Two identical arms join the crossbar of a pool robot's carrying handle to pivots on its sides. 20,000 arms a year.

Measured from the robot's mid-plane outward, and from the pivot axis along the arm, in mm:

- **Pivot:** a fixed journal, 12 across, from 199.1 to 216.5 out, behind a 19 mm flange. A 15 x 1 washer on its end, under an M5 screw with a 9.5 mm head, keeps the arm on. The journal may stand 6° askew.
- **Crossbar:** its end face is 193.5 out. A mouth, 30.6 along the arm and 13 across, is centred 222 from the pivot. A 3.5 mm screw crosses it 178 out.
- **Room:** the robot's side reaches 195 out round the pivot and 200 elsewhere. The outer limit is 225.
- **Load:** 200 N along one arm, when the crossbar is seized at its end.
- **Surroundings:** sun and pool water. The outside is in full view.

Strength is easily had here, so stiffness, looks and moulding set the shape. The arm is a hollow ASA channel, 48 mm wide and 18 mm thick, with 2.8 mm walls and four cross ribs. It opens outward, and a rebate takes a welded cover that hides the ribs and shuts in the washer.

A hollow tongue reaches into the crossbar. With 200 N on the screw, 20 mm from the tongue's root, it bends at 4,040 N mm / 1,140 mm³ = 3.5 MPa. A solid block round the screw hole takes the screw's squeeze. That hole needs the mould's only slide.

The pivot bore is waisted: 12.6 mm across at its narrowest, flaring to 15 mm at the inner end. This lets the journal stand askew without binding. A round boss brings the arm in to 196 mm and hides the flange. The outer face is bowed to a 1,900 mm radius.

CAD program (CadQuery, mm):

```python
"""Handle arm."""

import math
import cadquery as cq

DRAFT = 0.6  # degrees, on ribs, bosses and bores
UP = (0, 0, 1)
DOWN = (0, 0, -1)
CLEAR_D = 3.9
JOURNAL_D = 12
ARM_L, ARM_W, ARM_T, ARM_X, ARM_BOW, ARM_CREST, ARM_WALL, ARM_RIM_R = 233, 48, 18, 225, 1900, 40, 2.8, 1
BOSS_X = 196
BOSS_FLOOR_X = 201
WAIST_X = 212
PIVOT_END_X = 216.5
GRIP_AT = 222
TONGUE_W = 30
TONGUE_T = 12
TONGUE_X = 171
GRIP_SCREW_X = 178


def peg(d, at, length, way=UP, draft=DRAFT):
    """A drafted boss or core pin, d across at its root."""
    tip = d / 2 - length * math.tan(math.radians(draft))
    return cq.Workplane(obj=cq.Solid.makeCone(d / 2, tip, length, cq.Vector(*at), cq.Vector(*way)))


def inside_bow(inset):
    """All that lies inboard of the arm's bowed outer face, less inset. On an arm x runs to the grip and z outward."""
    return cq.Workplane("XZ", origin=(ARM_CREST, 60, ARM_X - ARM_BOW)).circle(ARM_BOW - inset).extrude(120)


def arm_outline(inset):
    """A drafted stadium: a straight length between two half cones."""
    root, tip = ARM_X + 2, 190
    r = ARM_W / 2 - inset
    r_tip = r - (root - tip) * math.tan(math.radians(1))
    half = [(0, root), (r, root), (r_tip, tip), (0, tip)]
    straight = (
        cq.Workplane("YZ")
        .polyline([(-r, root), (r, root), (r_tip, tip), (-r_tip, tip)])
        .close()
        .extrude(ARM_L)
    )
    near = cq.Workplane("YZ").polyline(half).close().revolve(180, (0, 0, 0), (0, 1, 0))
    far = cq.Workplane("YZ", origin=(ARM_L, 0, 0)).polyline(half).close().revolve(180, (0, 0, 0), (0, -1, 0))
    return straight.union(near).union(far)


def tongue(inset):
    w, t = TONGUE_W / 2 - inset, TONGUE_T / 2 - inset + 0.27
    root = GRIP_SCREW_X + 26
    profile = cq.Sketch().rect(2 * t, 2 * w).vertices().fillet(4 - inset)
    return (
        cq.Workplane("YX", origin=(GRIP_AT, 0, root))
        .placeSketch(profile)
        .extrude(root - TONGUE_X - inset, taper=DRAFT)
    )


def arm_body(inset):
    floor = BOSS_FLOOR_X + inset if inset else BOSS_X
    return (
        arm_outline(inset)
        .cut(inside_bow(ARM_T - inset))
        .union(peg(ARM_W - 2 * inset - 1, (0, 0, ARM_X - 14), ARM_X - 14 - floor, DOWN, 1.5))
        .union(tongue(inset))
    )


def arm_bore():
    """The hollow of the boss, the bore and the captive washer's pocket. The bore is waisted, so that the handle can stand 6 degrees askew."""
    r, floor = JOURNAL_D / 2 + 0.3, PIVOT_END_X - 0.9
    return (
        cq.Workplane("XZ")
        .polyline([
            (0, BOSS_X), (20.5, BOSS_X), (20.35, BOSS_FLOOR_X), (r + 1.2, BOSS_FLOOR_X),
            (r, WAIST_X - 1.2), (r, WAIST_X + 1.2), (r + 0.3, floor), (8.3, floor), (8.4, ARM_X), (0, ARM_X),
        ])
        .close()
        .revolve(360, (0, 0, 0), (0, 1, 0))
    )


def tongue_hole():
    return cq.Workplane("XZ", origin=(GRIP_AT, 50, GRIP_SCREW_X)).circle(CLEAR_D / 2).extrude(100)


arm = arm_body(0).intersect(inside_bow(0))
arm = arm.faces(">Z").edges().fillet(ARM_RIM_R)
arm = arm.cut(arm_body(ARM_WALL))
arm = arm.cut(arm_outline(1.4).cut(inside_bow(2.5)))  # the cover's rebate

squeeze_block = (
    cq.Workplane("XY", origin=(GRIP_AT, 0, TONGUE_X + 1))
    .rect(2 * 3.6, TONGUE_T - 2)
    .extrude(GRIP_SCREW_X + 4 - (TONGUE_X + 1), taper=DRAFT)
)
arm = arm.union(squeeze_block)  # takes the screw's squeeze
arm = arm.union(peg(JOURNAL_D + 9, (0, 0, BOSS_FLOOR_X + 1), PIVOT_END_X - BOSS_FLOOR_X + 4))

for x in (50, 100, 150, 195):
    rib = (
        cq.Workplane("XY", origin=(x, 0, 195))
        .rect(2 * 0.9, ARM_W - 3)
        .extrude(ARM_X - 195, taper=DRAFT)
        .intersect(inside_bow(5))
        .cut(inside_bow(ARM_T - 1))
    )
    arm = arm.union(rib)

arm = arm.cut(arm_bore()).cut(tongue_hole())

result = arm
```
